- Guides a lifting plate up and down and takes its side loads. Four share the work; 480 a year.
- Datum: underside of the inner ring of a spherical bearing that pins the column to the plate; z up, plate raised.
- Bearing ring: bore 25, 20 wide, held by a 30 mm washer and an M10 screw.
- Two plain bushes, bore 35, in a fixed housing. Their outer faces are at z −104 and z −252.
- The column travels 102 mm down from here, and 2 mm up to a hard stop.
- That stop is a disc, 44 × 12, screwed on below with M10. Its upper face belongs at z −254.
- Side load at the bearing's middle: 800 N, or 1.6 kN if only two columns bear it.
- Runs dry, indoors, for years.

The column slides in plain bushes, so it needs a hard, smooth surface and a close size. I turn it from C45, then induction-harden and grind the shank to 34.96 mm.

The shank is 254 mm long, which puts the stop disc 2 mm short of the lower bush with the plate up. Bending is worst at the upper bush: 1.6 kN × 114 mm = 182 N·m, or 43 MPa.

Above the shoulder is a 25.02 mm journal, a light press fit in the bearing. It is 19.8 mm long, 0.2 shorter than the ring, so the washer clamps the ring and not the shaft's end.

Both ends have M10 threads 27 mm deep. Chamfers of 1 mm at both ends help the column into its bushes and the ring onto its journal.

CAD program (CadQuery, mm):

```python
"""Column."""

import cadquery as cq

GE_BORE = 25
GE_INNER = 20
GE_OUTER = 16
GE_JOURNAL = GE_BORE + 0.02
PLATE_Z = 450
OVERRUN = 2
END_THREAD = 10
END_TAP = 27
END_GRIP = 0.2
COLUMN_D = 35
COLUMN_PLAY = 0.04
GUIDE_BUSH = (39, 47, 2, 26)
GUIDE_Z = 170
COLUMN_HEAD_H = 20
COLUMN_PAD_T = 12
COLUMN_HEAD_Z = PLATE_Z - COLUMN_PAD_T - COLUMN_HEAD_H
DISC_T = 12
DISC_Z = GUIDE_Z - GUIDE_BUSH[2] - OVERRUN - DISC_T
PITCH = {3: 0.5, 4: 0.7, 5: 0.8, 6: 1, 8: 1.25, 10: 1.5, 12: 1.75, 16: 2}


def blind_thread(body, face, size, depth):
    """Tapped hole in the middle of the face, drilled three pitches deeper."""
    drill = round(size - PITCH[size], 1)
    return body.faces(face).workplane().cboreHole(drill, size, depth, depth + 3 * PITCH[size])


BLOCK_SEAT = (GE_INNER + GE_OUTER) / 2
COLUMN_Z = COLUMN_HEAD_Z + COLUMN_HEAD_H - BLOCK_SEAT
COLUMN_L, COLUMN_JOURNAL = COLUMN_Z - DISC_Z - DISC_T, GE_INNER - END_GRIP

# z = 0 is the shoulder for the bearing's inner ring
journal = cq.Workplane("XY").circle(GE_JOURNAL / 2).extrude(COLUMN_JOURNAL)
column = (
    cq.Workplane("XY")
    .circle((COLUMN_D - COLUMN_PLAY) / 2)
    .extrude(-COLUMN_L)
    .union(journal)
    .faces("<Z or >Z")
    .edges()
    .chamfer(1)
)
for end in (">Z", "<Z"):
    column = blind_thread(column, end, END_THREAD, END_TAP)

result = column
```
